Fan speed is set with a knob that we'd like you to design. It turns 270° and has to show its position.

Heights are from the face of the control's front plate. The potentiometer's plastic shaft ends at 15.6 mm. Its last 6 mm is knurled: 6 mm across, 18 teeth 0.3 mm deep, split by a 1 mm slot so that it can close slightly. The slot runs through two opposite teeth and lies level when the shaft is turned fully anticlockwise. The knob must then point to the start of the scale, at the lower left, 45° below level. The knob is pushed on by hand, stays on by itself, and can be pulled off for service. It must not rub on the plate. The scale's marks begin 17.5 mm from the axis and must stay visible, and the whole knob may stand no more than 25 mm off the plate.

It belongs to a mains control, so the plastic must be self-extinguishing. Gloved fingers use it, and it is wiped with isopropanol. 2,000 a year.

A hollow shell with a hub inside keeps the walls near 1.8 mm, so sink marks stay small. A faint ring can still show on the face, which is only 1.5 mm thick where the hub's 1.8 mm wall meets it; a fine matt texture in the mould hides it. I use ABS V0, which meets the flame demand and gives the hub some spring.

The shell is 28 mm across at the foot and 22 mm at the face, and 19.5 mm high. That is enough for a gloved grip, leaves 3.5 mm to the scale, and the cone draws from the mould. Mounted 1.1 mm off the plate, it ends at 20.6 mm.

The hub begins 8.5 mm inside, where the knurl starts. Its toothed seat is 0.2 mm smaller than the shaft at the mouth and 0.35 mm smaller at the end, so it starts easily and grips harder as it goes on. A 1.4 mm slit across the hub lets it open, while the split shaft closes. No screw is needed.

The face is sunk by 0.3 mm round a raised bar, 6.5 x 1.2 mm, which points to the scale and can't wear off as print would.

CAD program (CadQuery, mm):

```python
"""Knob, turned fully anticlockwise. Seen from the front, x points right and y up.

z = 0 is the knob's foot, 1.1 mm off the plate's face. SHAFT_L and KNOB_Z count from the
potentiometer's mounting face, 9.4 mm behind the plate's face.
"""

import math

import cadquery as cq

KNOB_D = 28
KNOB_TIP = 22
KNOB_H = 19.5
KNOB_Z = 10.5
WALL = 1.8
SLIT = 1.4
SHAFT_D, SHAFT_L, TEETH, TOOTH_H, KNURL_L, KNOB_GRIP = 6, 25, 18, 0.3, 6, (0.2, 0.35)  # split knurled shaft (T18)


def knurl(d):
    points = []
    for n in range(2 * TEETH):
        r, a = d / 2 - TOOTH_H * (n % 2), math.pi * n / TEETH
        points.append((r * math.cos(a), r * math.sin(a)))
    return points


hub_z = SHAFT_L - KNURL_L - KNOB_Z
hub_h = KNOB_H - WALL - hub_z

knob = (
    cq.Workplane(obj=cq.Solid.makeCone(KNOB_D / 2, KNOB_TIP / 2, KNOB_H))
    .faces("<Z")
    .shell(-WALL)
    .edges(">Z")
    .fillet(1.5)
)
hub = cq.Solid.makeCone(SHAFT_D / 2 + 1, SHAFT_D / 2 + 1.1, hub_h, pnt=cq.Vector(0, 0, hub_z))
knob = knob.union(cq.Workplane(obj=hub))

# hollow, slit hub
section = cq.Sketch().circle(SHAFT_D / 2 - 2 * TOOTH_H).rect(2 * SHAFT_D, SLIT).clean()
hollow = cq.Workplane("XY", origin=(0, 0, hub_z)).placeSketch(section).extrude(hub_h, taper=0.6)
knob = knob.cut(hollow)

# toothed seat that squeezes the split T18 shaft
seat = (
    cq.Workplane("XY", origin=(0, 0, hub_z))
    .polyline(knurl(SHAFT_D - KNOB_GRIP[0]))
    .close()
    .workplane(offset=KNURL_L)
    .polyline(knurl(SHAFT_D - KNOB_GRIP[1]))
    .close()
    .loft()
)
knob = knob.cut(seat)

# sunk face
pointer = (
    cq.Workplane("XY", origin=(0, 0, KNOB_H))
    .center(KNOB_TIP / 2 - 6, 0)
    .rect(7, 1.2)
    .extrude(-0.3)
    .rotate((0, 0, 0), (0, 0, 1), 225)
)
sunk = cq.Workplane("XY", origin=(0, 0, KNOB_H)).circle(KNOB_TIP / 2 - 3).extrude(-0.3).cut(pointer)

result = knob.cut(sunk)
```
